- The last air-driven link of a glove's thumb or little finger. These digits have few links, so this one bends farthest: from straight to 65°.
- At rest its two holders stand 45° to each other, with 20 mm of axis between their faces.
- Cloth of fixed length runs under it and hinges 13 mm below the axis, on the inside of the bend.
- Near end: goes over an 8.7 mm stub, under a clamping ring of 9.6 mm bore, into a groove of 11 mm diameter that ends 3.25 mm beyond the face.
- Far end: the air stops here. There is no stub, but the same ring, a groove of the same diameter that runs on to 5.15 mm beyond the face, and below them a slot 9 mm wide and 2.8 mm long that starts 2.35 mm beyond the face and reaches 10.6 mm below the axis.
- It must not twist.
- 105 kPa to close, 120 at most, −60 to open.
- Yearly need: 100,000.

A straight moulding would have to bend the full 65°. Moulded with its 45° resting curl, it goes only 20° beyond its free shape to close. The cost is that suction must fold it flat: the axis then shortens by 13 mm × 0.785 = 10.2 mm, to 9.8 mm. Five crests, each 1.7 mm thick, need 8.5 mm, so it opens flat just before they touch. The roots, 2 mm thick as moulded, have to pinch slightly.

The folds are 19 mm over the crests and 9.6 mm at the roots, with a 0.6 mm wall, which gives 16 N at 105 kPa. The material is TPU of 85 Shore A, injected and stripped off its core through the open neck. The core measures 17.8 mm over its ridges and the neck's bore 8.4 mm, so the neck stretches by 112% on the way. This TPU does not tear at that, but it keeps a little of the stretch: the first mouldings must show a bore still under 8.7 mm, or the neck no longer grips its stub by itself.

The far end is shut by a 1.2 mm wall, which also gives the clamping ring something solid to bear on. Under its bead hangs a key 8.4 mm wide and 0.7 mm thick. It stands in the slot and stops the curved part from rolling out of line with the finger. The bead ends 3.2 mm beyond the face, so pressure can push this end up to 1.95 mm deeper into its groove, and suction draws it back against the ring. The folds have wall to spare for that.

CAD program (CadQuery, mm):

```python
"""Hooked bellows. The origin is on the axis, halfway between the holders' faces; y runs toward the shut end, and -z is the inside of the bend."""

import math
import cadquery as cq

CREST_R, NECK_R, BELLOWS_WALL = 9.5, 4.8, 0.6
FOLD = 4
TIP_FOLDS = 5
CREST_ROUND, ROOT_ROUND = 0.85, 0.4  # a fold has 10.9 of wall; under pressure its group arches, and its outer side opens nearly flat
NECK_L, BEAD_R, BEAD_L, SHUT_END = 3.2, 5.4, 0.8, 1.2
BEAD_KEY = 6
HOOK_BEND = 45


def along_folds(length, bend):
    """So far along a bellows that curls toward -z by bend."""
    if not bend:
        return cq.Location((0, length, 0))
    radius = length / math.radians(bend)
    return cq.Location((0, 0, -radius)) * cq.Location((0, 0, 0), (1, 0, 0), -bend) * cq.Location((0, 0, radius))


def fold_runs(folds, wall):
    """The arcs round roots and crests, so far inside the skin; a point is (its root's or crest's place on the axis, radius, distance from there)."""
    root, crest = NECK_R + ROOT_ROUND, CREST_R - CREST_ROUND
    flank = math.atan2(FOLD / 2, crest - root) - math.asin((ROOT_ROUND + CREST_ROUND) / math.hypot(FOLD / 2, crest - root))
    runs = []
    for k in range(2 * folds + 1):
        first, last = -(k > 0), int(k < 2 * folds)
        turns = [(math.pi / 2 - flank) * (first + (last - first) * n / 4) for n in range(5)]
        centre, radius = (crest, CREST_ROUND - wall) if k % 2 else (root, -ROOT_ROUND - wall)
        runs.append([(FOLD * (k - folds) / 2, centre + radius * math.cos(turn), abs(radius) * math.sin(turn)) for turn in turns])
    return runs


def bellows_body(folds, bend, inside=False, run_out=1):
    """The solid within a bellows' outer or inner face, along y; the room inside runs out past the open neck."""
    half = FOLD * folds / 2
    if inside:
        near, far = ([(NECK_R - BELLOWS_WALL, reach)] for reach in (NECK_L + run_out, NECK_L - SHUT_END))
    else:
        near = far = [(NECK_R, NECK_L - BEAD_L), (BEAD_R, NECK_L - BEAD_L), (BEAD_R, NECK_L)]
    runs = [
        *([(-half, r, -s)] for r, s in near[::-1]),
        *fold_runs(folds, BELLOWS_WALL * inside),
        *([(half, r, s)] for r, s in far),
    ]
    runs = [edge for run, after in zip(runs, runs[1:]) for edge in ([run] * (len(run) > 1) + [[run[-1], after[0]]])]

    def ring(at, r, s):
        circle = cq.Wire.makeCircle(r, cq.Vector(0, s, 0), cq.Vector(0, -1, 0))
        return circle.moved(along_folds(at, bend * at / (2 * half)))

    def skin_faces(run):
        """The skin through a run's rings, without end caps; a bead's shoulder is a flat ring."""
        (at, _, s), (next_at, _, next_s) = run[0], run[-1]
        if (at, s) == (next_at, next_s):
            inner, outer = sorted(run, key=lambda p: p[1])
            return [cq.Face.makeFromWires(ring(*outer), [ring(*inner)])]
        loft = cq.Solid.makeLoft([ring(*p) for p in run], len(run) == 2)
        return [face for face in loft.Faces() if face.geomType() != "PLANE"]

    skin = [face for run in runs for face in skin_faces(run)]
    ends = [cq.Face.makeFromWires(ring(*p)) for p in (runs[0][0], runs[-1][-1])]
    return cq.Workplane(obj=cq.Solid.makeSolid(cq.Shell.makeShell(ends + skin)))


def bead_key(thickness):
    """Under the shut end's bead; it stands in the holder's slot, and keeps the bellows from twisting"""
    return (
        cq.Workplane("XY")
        .box(2 * NECK_R - 1.2, thickness, BEAD_KEY)
        .translate((0, 0, -BEAD_R))
        .cut(cq.Workplane("XZ").circle(NECK_R).extrude(thickness, both=True))
    )


def bellows_skin(folds, bend):
    key_place = along_folds(folds * FOLD / 2, bend / 2) * cq.Location((0, NECK_L - BEAD_L / 2, 0))
    key = bead_key(BEAD_L - 0.1).val().moved(key_place)
    return bellows_body(folds, bend).union(cq.Workplane(obj=key))


folds = TIP_FOLDS
bend = HOOK_BEND

result = bellows_skin(folds, bend).cut(bellows_body(folds, bend, inside=True))
```
